In the cheek of a robot's wrist, two equal gears 100 mm apart have to turn together and in the same direction. A third gear between them makes the link. Distances are from the floor of the cover that carries its pin, going inward.

- Neighbours: 25 teeth, module 2, 20° pressure angle, from 1 to 17 mm. All three axes lie in one line.
- It turns on two ball bearings side by side, 28 mm outside and 7 mm wide, from 1 to 15 mm. Their outer rings are pressed into the gear.
- The fixed pin's head is 19 mm across and lies from 15 to 17.5 mm.
- A wall stands 19 mm from the floor.
- Peak torque passed on: 26 N m, at about 2,000 rpm.
- It runs in grease. Tooth flanks can't be ground after hardening.
- 300 a year.

With 50 mm to each neighbour and module 2, the gear must have 25 teeth, like theirs. It is 16 mm wide, so all three faces line up.

The bearings fit inside the teeth. The bore is 27.99 mm for a light press, and 8.5 mm of metal remains between it and the tooth roots. That is enough for the tooth force of 26 / 0.025, about 1,040 N, which comes from both sides at once.

The bore runs through from the cover's side, so both bearings go in from there. At the inner end a 2 mm lip closes it to 25 mm. The lip stops the outer rings and clears the pin's 19 mm head by 3 mm all round.

The blank is turned and hobbed from 16MnCr5, then case-hardened. The teeth are cut slightly thin, since hardening moves them and nothing corrects them later. Only the bearing seat is ground.

The model, in build123d:

```python
"""Idler gear, about its own axis. The cover's floor is at z = 106, and inward is toward -z."""

import math
from collections import namedtuple
from build123d import *

WAYS = {"+X": (1, 0, 0), "-X": (-1, 0, 0), "+Y": (0, 1, 0), "-Y": (0, -1, 0), "+Z": (0, 0, 1), "-Z": (0, 0, -1)}
Turned = namedtuple("Turned", "outside inside", defaults=((),))  # (radius, z) from end to end
Bend = namedtuple("Bend", "start middle end r")  # a corner of an outline; r is negative where it turns clockwise
Gear = namedtuple("Gear", "module teeth start end")


def spaced(count, first=0.0, step=None):
    return [first + k * (step or 360 / count) for k in range(count)]


def polar(r, angle, centre=(0, 0)):
    return centre[0] + r * math.cos(math.radians(angle)), centre[1] + r * math.sin(math.radians(angle))


def both(size, centre=0):
    return centre - size, centre + size


def on(axis, level, spots):
    """Points of a face across that axis: (y, z) on X, (x, z) on Y, (x, y) on Z."""
    return [{"X": (level, a, b), "Y": (a, level, b), "Z": (a, b, level)}[axis[-1]] for a, b in spots]


def steps(start, *lengths):
    """A stepped line from (diameter, the z where it ends)."""
    ends = [start, *(z for _, z in lengths)]
    return [(d / 2, z) for (d, _), a, b in zip(lengths, ends, ends[1:]) for z in (a, b)]


def rounded(corners):
    """An outline through (a, b) or (a, b, fillet radius)."""
    path = []
    for before, (a, b, *r), after in zip([corners[-1], *corners], corners, [*corners[1:], corners[0]]):
        come, go = (math.degrees(math.atan2(q[1] - p[1], q[0] - p[0])) for p, q in ((before, (a, b)), ((a, b), after)))
        turn = (go - come + 180) % 360 - 180
        r = math.copysign(r[0], turn) if r else 0
        centre = polar(r, come + 90, polar(-r * math.tan(math.radians(turn / 2)), come, (a, b)))
        path.append(Bend(*(polar(r, come - 90 + turn * f, centre) for f in (0, 0.5, 1)), r))
    return path


def box(a0, a1, b0, b1, r=0):
    return rounded([(a0, b0, r), (a1, b0, r), (a1, b1, r), (a0, b1, r)])


def thinning(module, teeth):
    return round(BACKLASH + QUENCH * module * teeth, 2)


def over_splines(d):
    return d - 0.2


def spline_teeth(d):
    return round(over_splines(d) / SPLINE_MODULES[d]) - 2


def spline_shift(d):
    return (over_splines(d) / SPLINE_MODULES[d] - spline_teeth(d) - 2) / 2


CHAMFER = 0.5
PLAY = 0.06  # off the diameter of pilots and running shafts
TIGHT, SLIP = 0.012, 0.02  # on the diameter of pressed and of sliding seats for bearings and gears
BACKLASH, QUENCH = 0.05, 0.0005
SPLINE_MODULES = {15: 0.7, 20: 0.8, 30: 0.8, 50: 1}
SPLINE_ANGLE = 25
SPUR_TEETH = Gear(2, 25, 89, 105)
IDLER = Turned(steps(89, (54, 105)), steps(89, (25, 91), (28 - TIGHT, 105)))
CUT = Mode.SUBTRACT


def across(axis, level=0, centre=(0, 0)):
    """The sketch plane across an axis; its normal is +X, -Y or +Z."""
    plane = {"X": Plane.YZ, "Y": Plane.XZ, "Z": Plane.XY}[axis[-1]]
    return Plane(on(axis, level, [centre])[0], plane.x_dir, plane.z_dir)


def outline(plane, path):
    with BuildSketch(plane) as sketch:
        with BuildLine():
            for bend, following in zip(path, [*path[1:], path[0]]):
                if math.dist(bend.start, bend.end) > 1e-6:
                    ThreePointArc(bend.start, bend.middle, bend.end)
                if math.dist(bend.end, following.start) > 1e-6:
                    Line(bend.end, following.start)
        make_face()
    return sketch.sketch


def slab(axis, path, start, end, edge=0, mode=Mode.ADD):
    """An outline extruded along an axis, with both rims rounded by edge."""
    with BuildPart(mode=Mode.PRIVATE) as solid:
        extrude(outline(across(axis, min(start, end)), path), abs(end - start), dir=WAYS["+" + axis])
        if edge:
            ends = solid.faces().sort_by(getattr(Axis, axis))
            fillet(ends[0].edges() + ends[-1].edges(), edge)
    add(solid.part, mode=mode)


def spun(corners, axis="Z", centre=(0, 0), mode=Mode.ADD):
    """(radius, place along the axis[, fillet]) revolved."""
    origin, way = on(axis, 0, [centre])[0], Vector(WAYS["+" + axis])
    radial = across(axis).x_dir
    revolve(outline(Plane(origin, radial, radial.cross(way)), rounded(corners)), Axis(origin, way), mode=mode)


def section_of(shape):
    """The half section of a turned piece, anticlockwise, with every square outer corner chamfered."""
    bore = list(shape.inside) or [(0, shape.outside[0][1]), (0, shape.outside[-1][1])]
    points, section = [*shape.outside, *bore[::-1]], []
    for p, q, s in zip([points[-1], *points], points, [*points[1:], points[0]]):
        come, go = Vector(q) - Vector(p), Vector(s) - Vector(q)
        if q[0] and min(come.length, go.length) > 2 * CHAMFER + SLIP and come.normalized().cross(go.normalized()).Z > 0.99:
            section += [tuple(Vector(q) + way.normalized() * CHAMFER)[:2] for way in (-come, go)]
        else:
            section.append(q)
    return section


def turn(shape):
    spun(section_of(shape))


def half_gap(module, teeth, r, thinned, pressure_angle=20):
    """Half the angle of the gap between two involute teeth at a radius."""
    pitch, involute = module * teeth / 2, lambda angle: math.tan(angle) - angle
    pressure = math.radians(pressure_angle)
    roll = math.acos(min(pitch * math.cos(pressure) / r, 1))
    return math.degrees((math.pi * module / 4 + thinned / 2) / pitch - involute(pressure) + involute(roll))


def flank_radii(pitch, root, tip):
    """Root, foot of the involute, a point on it, and tip."""
    foot = max(root, pitch * math.cos(math.radians(20)) + 0.1 * (tip - root))
    return root, foot, 0.55 * foot + 0.45 * tip, tip


def tooth_gap(flank):
    """The outline of a gap about the first axis, from the four points of one flank."""
    other = [(a, -b) for a, b in flank]
    return [Bend(*[other[0]] * 3, 0), Bend(*other[1:], 1), Bend(*[(flank[-1][0] + 1, 0)] * 3, 0), Bend(*flank[:0:-1], 1), Bend(*[flank[0]] * 3, 0)]


def cut_gaps(flank, teeth, start, end):
    with BuildPart(mode=Mode.PRIVATE) as tool:
        slab("Z", tooth_gap(flank), start, end)
    with PolarLocations(0, teeth, 180 / teeth):
        add(tool.part, mode=CUT)


def cut_teeth(gear):
    """Spur teeth, one of them on +x."""
    pitch = gear.module * gear.teeth / 2
    radii = flank_radii(pitch, pitch - 1.25 * gear.module, pitch + 1.05 * gear.module)
    cut_gaps([polar(r, half_gap(gear.module, gear.teeth, r, thinning(gear.module, gear.teeth))) for r in radii], gear.teeth, gear.start, gear.end)


def spline_gap(splines, r):
    module = SPLINE_MODULES[splines.d]
    thinned = splines.play - 2 * spline_shift(splines.d) * module * math.tan(math.radians(SPLINE_ANGLE))
    return half_gap(module, spline_teeth(splines.d), r, thinned, SPLINE_ANGLE)


def spline_radii(splines, tip=0):
    """Foot, middle and tip of the flank that bears."""
    return [splines.d / 2 - depth for depth in (1.1, 0.55, tip)]


def hub_corners(splines):
    """The section of the broach for a splined hub."""
    teeth, radii = spline_teeth(splines.d), spline_radii(splines, PLAY / 2)
    flank = [(r, 180 / teeth - spline_gap(splines, r)) for r in radii]
    return [polar(r, middle + side * half) for middle in spaced(teeth) for side in (-1, 1) for r, half in flank[::-side]]


def spline_hub(splines):
    corners, path = hub_corners(splines), []
    for k, middle in enumerate(spaced(spline_teeth(splines.d))):
        rising, falling = corners[6 * k:6 * k + 3], corners[6 * k + 3:6 * k + 6]
        path += [Bend(*rising, 1), Bend(rising[-1], polar((splines.d - PLAY) / 2, middle), falling[0], 1), Bend(*falling, 1)]
    slab("Z", path, splines.start, splines.end, mode=CUT)


def broach(keyway):
    slab("Z", box(0, keyway.to, *both(keyway.width / 2)), keyway.start, keyway.end, mode=CUT)


blank = IDLER
teeth = SPUR_TEETH
keyway = None
hub = None

with BuildPart() as part:
    turn(blank)
    cut_teeth(teeth)
    if keyway:
        broach(keyway)
    if hub:
        spline_hub(hub)

result = part.part
```
